Each motor of a stage gets a small box where two 3 mm leads end on one round socket. That makes 450 boxes a year.

The box stands on the base between the motor's bracket and the base's edge, 29 mm apart; keep it under 40 mm high. The socket faces the edge, and a hand must get round its plug. The leads arrive from both ends, parallel to the edge, each in a square rubber bush 5 x 5 mm and 8 mm long that must be gripped. A flat lid closes the top. The base has two M2.5 threads, 8 mm apart, on a line square to the edge.

The socket mounts from behind: an M11 thread, 5 mm long, with two flats 10 mm apart, a rear flange 14 mm across and 2 mm thick, and a 2 mm nut outside. Its solder cups reach 4.5 mm behind the flange. It comes with leads and plugs already soldered on, so it can't be threaded through a hole.

Because the leads are soldered first, everything has to drop in from above. The outer wall has a slot 10.2 mm wide, open at the top. The socket's flats slide down it and keep it from turning, and its own nut clamps it to the 2 mm wall. Behind the wall a groove 17.5 mm long and 3 mm wide makes room for the flange.

The box is 24 x 18 x 20.5 mm. A pocket 8 x 14 mm in its middle holds the bare cores and the two screws to the base, which pass through a 2 mm floor. The solid ends, 8 mm long, match the bushes. A groove 5 mm wide runs along the top for them, only 4.4 mm deep, so the lid squeezes each bush by 0.6 mm and grips the lead. The lid's M2.5 threads are in the same solid ends.

I mill it from 6061. All of this except the underside is cut from above, and 450 a year don't justify a mould.

The model, in OpenSCAD:

```openscad
/* Connector box. */

$fn = 96;

PITCH = 0.45;  // M2.5
CLEAR = 2.9;  // M2.5
RUN_OUT = 2;  // pitches of tap drill under a blind thread
BLOCK_CORNER = 1;
BOX_SIZE = [24, 18, 20.5];
BOX_POCKET = [8, 14];
BOX_POCKET_RADIUS = 2.6;
BOX_FLOOR = 2;
BOX_SCREWS = [[0, -4], [0, 4]];  // M2.5
LID_SCREWS = [[-7, 0], [7, 0]];  // M2.5
LID_THREAD = 4.2;
LEAD_Y = -5;
LEAD_GROOVE = [5, 4.4];  // wide and deep
SOCKET_Z = 13;  // it faces outboard, where fingers get round the sleeve of the host's plug
SOCKET_THREAD = 11;
SOCKET_FLATS = 10;  // they clock it in the slot
SOCKET_FLANGE = 14;
SOCKET_SLOT = SOCKET_FLATS + 0.2;  // open to the top: the socket drops in with its leads soldered on
FLANGE_GROOVE = [17.5, 3, BOX_SIZE[2] - SOCKET_Z + SOCKET_FLANGE / 2 + 0.2];  // behind the outboard wall
FLANGE_GROOVE_Y = (BOX_POCKET[1] - FLANGE_GROOVE[1]) / 2;
eps = 0.01;

length = BOX_SIZE[0];
width = BOX_SIZE[1];
height = BOX_SIZE[2];

function tap_drill(size) = size - PITCH;

function tap_drill_depth(thread) = thread + RUN_OUT * PITCH + 0.2;

module through_hole(diameter, depth) {
    translate([0, 0, -depth - eps])
        cylinder(d = diameter, h = depth + 2 * eps);
}

// A blind thread over its tap drill, with the point of a 118 degree drill.
module tapped_hole(size, thread) {
    drill = tap_drill(size) / 2;
    depth = tap_drill_depth(thread);
    rotate_extrude()
        polygon([
            [0, eps],
            [size / 2, eps],
            [size / 2, -thread],
            [drill, -thread],
            [drill, -depth],
            [0, -depth - drill / tan(59)]
        ]);
}

module clipped_square(length, width, corner) {
    hull() {
        square([length - 2 * corner, width], center = true);
        square([length, width - 2 * corner], center = true);
    }
}

module rounded_rectangle(length, width, radius) {
    hull()
        for (x = [-1, 1], y = [-1, 1])
            translate([x * (length / 2 - radius), y * (width / 2 - radius)])
                circle(radius);
}

difference() {
    linear_extrude(height)
        clipped_square(length, width, BLOCK_CORNER);

    translate([0, 0, BOX_FLOOR])
        linear_extrude(height)
            rounded_rectangle(BOX_POCKET[0], BOX_POCKET[1], BOX_POCKET_RADIUS);

    // the lid grips the bushes of the leads in this groove
    translate([-length / 2 - eps, LEAD_Y - LEAD_GROOVE[0] / 2, height - LEAD_GROOVE[1]])
        cube([length + 2 * eps, LEAD_GROOVE[0], LEAD_GROOVE[1] + eps]);

    translate([0, FLANGE_GROOVE_Y, height - FLANGE_GROOVE[2]])
        linear_extrude(FLANGE_GROOVE[2] + eps)
            rounded_rectangle(FLANGE_GROOVE[0], FLANGE_GROOVE[1], FLANGE_GROOVE[1] / 2);

    translate([-SOCKET_SLOT / 2, FLANGE_GROOVE_Y, SOCKET_Z - SOCKET_THREAD / 2])
        cube([SOCKET_SLOT, 2 * (width / 2 - FLANGE_GROOVE_Y), height]);

    for (p = BOX_SCREWS)
        translate([p[0], p[1], BOX_FLOOR])
            through_hole(CLEAR, BOX_FLOOR);

    for (p = LID_SCREWS)
        translate([p[0], p[1], height])
            tapped_hole(2.5, LID_THREAD);
}
```
